We need the wall between a power module's case and its front cap. Datum: x from the case's front face, y from the centre line, z from the underside; the module is 85 wide and 41 high.

- Case: M3 nuts at y = ±35.5, z = 11 and 30; an M4 stud at y = 34.5, z = 20.5.
- Cap: 1 mm sheet, flush with the case. Its side walls bear on this piece at x = 1. Its top and bottom cover only y > 15.5 and y < -28.5. There M3 screws come in at x = 8, y = 21 and -34, above and below, and need threads.
- Fan: its back is at x = 14, centred on y = -6, with an annulus of 718 mm². Close the cap's open top and bottom up to it. Air and leads pass through this wall.

The handle's pull puts 60 N forward on each upper cap screw. Yearly need: 20,000.

The upper cap screws pull 9.4 mm above the case's nuts, so the sheet bends there. On the narrow side 14.5 mm stands between window and edge, less a 3.4 mm bolt hole: 60 × 9.4 / (11.1 × 1²/6) = 305 MPa. Mild steel would yield at 235. I use S355, 1 mm, stamped, folded and plated.

Top and bottom each fold forward in three pieces. The middle strip is flush with the case and ends at x = 13.5, 0.5 mm short of the fan. The lugs on either side are set in by 1.1 mm, so the cap's sheet lies over them with 0.1 mm of play. Collars 1.1 mm high give the cap screws 2.1 mm of thread.

The window is 52 × 29 mm, about twice the fan's annulus, which leaves room for the leads and for edging on its rim.

The part in CadQuery (millimetres):

```python
"""Bulkhead. The case's front face, the brief's x = 0, is at x = L here."""

import cadquery as cq

L, W, H = 190, 85, 41
T, R = 1, 1  # sheet, inner bend radius
BEND, SIDE, MID = R + T, W / 2, H / 2
PLAY, RELIEF, CORNER = 0.1, 1.5, 1
M3 = 3
M3_CLEAR = 3.4
COLLAR = 1.1  # height of an extruded, tapped hole
NUTS = [(y, z) for y in (-35.5, 35.5) for z in (11, 30)]
STRIP_X = 203.5
CAP_EDGES = {1: 15.5, -1: -28.5}  # the cap is open over the fan between these
CAP_SCREWS = [(198, 21), (198, -34)]  # the pair underneath
WINDOW_Y, WINDOW, WINDOW_R = -2, (52, 29), 3  # for air and leads
STUD_Y = 34.5
STUD_CLEAR = 4.5


def flange(y0, y1, level):
    """A strip of sheet from mid-height down the face, folded square at the level and out to STRIP_X."""
    return (
        cq.Workplane("XZ", origin=(0, y1, 0))
        .moveTo(L, MID)
        .lineTo(L, level + BEND)
        .tangentArcPoint((BEND, -BEND))
        .lineTo(STRIP_X, level)
        .lineTo(STRIP_X, level + T)
        .lineTo(L + BEND, level + T)
        .tangentArcPoint((-R, R))
        .lineTo(L + T, MID)
        .close()
        .extrude(y1 - y0)
        .edges("|Z and >X")
        .fillet(CORNER)
    )


half = SIDE - BEND
lugs = [(CAP_EDGES[1] + T / 2, half), (-half, CAP_EDGES[-1] - T / 2)]
strip = (lugs[1][1] + RELIEF, lugs[0][0] - RELIEF)

face = cq.Workplane("YZ", origin=(L, 0, 0))
rim = T + BEND + T / 2
bulkhead = (
    face.center(0, MID)
    .rect(W, H - 2 * rim)
    .extrude(T)
    .edges("|X")
    .fillet(CORNER)
)  # the cap's walls bear on it

for (y0, y1), step in ((strip, 0), (lugs[0], T + PLAY), (lugs[1], T + PLAY)):  # the lugs lie under the cap
    lower = flange(y0, y1, step)
    bulkhead = bulkhead.union(lower).union(lower.mirror("XY", (0, 0, MID)))

# tapped collars on the sheet's inner face
for screw in CAP_SCREWS:
    collar = (
        cq.Workplane("XY", origin=(0, 0, 2 * T + PLAY))
        .moveTo(*screw)
        .circle((M3 + T) / 2)
        .extrude(COLLAR)
    )
    bulkhead = bulkhead.union(collar).union(collar.mirror("XY", (0, 0, MID)))
bulkhead = bulkhead.cut(cq.Workplane("XY").pushPoints(CAP_SCREWS).circle(M3 / 2).extrude(H))

window = (
    cq.Workplane("YZ", origin=(L, WINDOW_Y, MID))
    .rect(*WINDOW)
    .extrude(T)
    .edges("|X")
    .fillet(WINDOW_R)
)
nuts = cq.Workplane("YZ", origin=(L, 0, 0)).pushPoints(NUTS).circle(M3_CLEAR / 2).extrude(T)
stud = cq.Workplane("YZ", origin=(L, STUD_Y, MID)).circle(STUD_CLEAR / 2).extrude(T)

result = bulkhead.cut(window).cut(nuts).cut(stud)
```
